A lifter's head swings left and right on an upright Ø35 pin held by two level plates, one above and one below. This is the plate for both places.

Measure from the head's tilt pin, forward along the centreline. Two upright cheeks, 12 mm thick with inner faces 74 mm apart, carry the plate from 110 to 253 mm. The swing pin is at 340 mm. A Ø20 lock pin also passes through, on the centreline, 62 mm behind the swing pin. The swinging part needs everything farther than 110 mm from the swing pin's axis, ahead and to both sides.

A 600 kg pane and the head load each plate with 25 kN in its plane, forward or sideways, and one of them with 7.3 kN square to it. 300 a year, for outdoor machines.

The load square to the plate sets the thickness. From the cheeks' front ends to the swing pin there are 87 mm, so 7.3 kN bends the plate by 0.64 kN m. At 130 mm wide and 20 mm thick that is 73 N/mm². The 25 kN in its plane adds about 10 N/mm² in a straight pull, or 39 N/mm² sideways, and presses on the pin hole with 25,000 / (35 × 20) = 36 N/mm².

The blank is laser-cut S355. Its front is a half circle of 65 mm radius about the swing pin, well inside the 110 mm that the swinging part leaves free. The width of 130 mm stands 16 mm outside each cheek, room for a weld along it.

The pin holes are bored in line through both plates after welding, or the pin would bind. The lock hole is 20.25 mm, so that a Ø20 pin still drops in by hand through a whole stack of plates.

CAD program (CadQuery, mm):

```python
"""Fork plate."""

import cadquery as cq

SWING_A = 340
FORK_T = 20
FORK_FROM = 110
FORK_HALF = 65
LOCK_R = 62
LOCK_HOLE = 20.25
WRIST_PIN_D = 35

FORK_LOCK = (SWING_A - LOCK_R, 0)

plate = (
    cq.Workplane("XY")
    .moveTo(FORK_FROM, -FORK_HALF)
    .lineTo(SWING_A, -FORK_HALF)
    .threePointArc((SWING_A + FORK_HALF, 0), (SWING_A, FORK_HALF))
    .lineTo(FORK_FROM, FORK_HALF)
    .close()
    .extrude(FORK_T)
    .edges("|Z and <X")
    .fillet(6)
)
plate = plate.cut(cq.Workplane("XY").center(SWING_A, 0).circle(WRIST_PIN_D / 2).extrude(FORK_T))
plate = plate.cut(cq.Workplane("XY").center(*FORK_LOCK).circle(LOCK_HOLE / 2).extrude(FORK_T))

result = plate
```
